A pane in a cabinet door must be held from the inside and be easy to change in the customer's house. This part is the strip along each long side; 480 a year.

The pane lies in a recess 742 mm high and 266 mm wide, whose walls are 10 mm high from the wood's inner edge. Behind the glass 14 mm of depth remain up to the door's inner face, and nothing may stand out of it. The short strips have the same section and meet this one at 45 degrees in the corners. The frame member behind it is solid wood, 60 mm wide at the recess.

The glass weighs 1.9 kg and rests on the bottom of the frame, so the strip only has to keep it back when the door is shut hard. It shows, and should match dark, unstained wood.

The strip is walnut, ripped to 10 x 12 mm. Ten millimetres make it level with the wood's inner edge, and 12 of the 14 mm depth keep it 2 mm below the door's face.

It is mitred on the saw: 741.5 mm long at the outside and 721.5 at the inside. The missing 0.5 mm lets it drop into the recess without being forced against the glass.

Three steel pins, 1.4 x 25 mm, hold it, one in the middle and one 280 mm to each side. They go 15 mm into the frame, and can be prised out with the strip when a pane breaks. Glue would not allow that. Their holes are drilled right through at 1.1 mm, so that so thin a strip does not split. They lie in the middle of the 12 mm, which keeps the pins 6 mm from the glass when they are driven.

CAD program (CadQuery, mm):

```python
"""Long bead."""

import cadquery as cq

HEIGHT = 1850
POST_W = 60
FOOT_H = 30  # room under the base rails
BASE_H = 35
BOARD = 26  # thickness of shelves, floor, top and doors
SHELVES, SHELF_PITCH = 5, 289
END_ROOM = 0.5
GAP = 2
GLAZED_RAIL_W = 60
REBATE, BEAD_T = 10, 12
LONG_PINS = (-280, 0, 280)
BEAD_PILOT = 1.1
SILL = FOOT_H + BASE_H
HEAD = HEIGHT - POST_W
LEVELS = [SILL + k * SHELF_PITCH for k in range(SHELVES + 1)]  # undersides of floor and shelves
MIDDLE = LEVELS[3]
SPLIT = MIDDLE + BOARD / 2
UPPER_H = HEAD - SPLIT - 1.5 * GAP
GLAZED_H = UPPER_H - 2 * GLAZED_RAIL_W
REBATE_H = GLAZED_H + 2 * REBATE
length = REBATE_H - END_ROOM
pins = LONG_PINS

result = (
    cq.Workplane("XY")
    .polyline(
        [
            (-length / 2, 0),
            (length / 2, 0),
            (length / 2 - REBATE, REBATE),
            (-length / 2 + REBATE, REBATE),
        ]
    )
    .close()
    .extrude(BEAD_T)
    .copyWorkplane(cq.Workplane("XZ", origin=(0, 0, BEAD_T / 2)))
    .pushPoints([(x, 0) for x in pins])
    .hole(BEAD_PILOT)
)
```
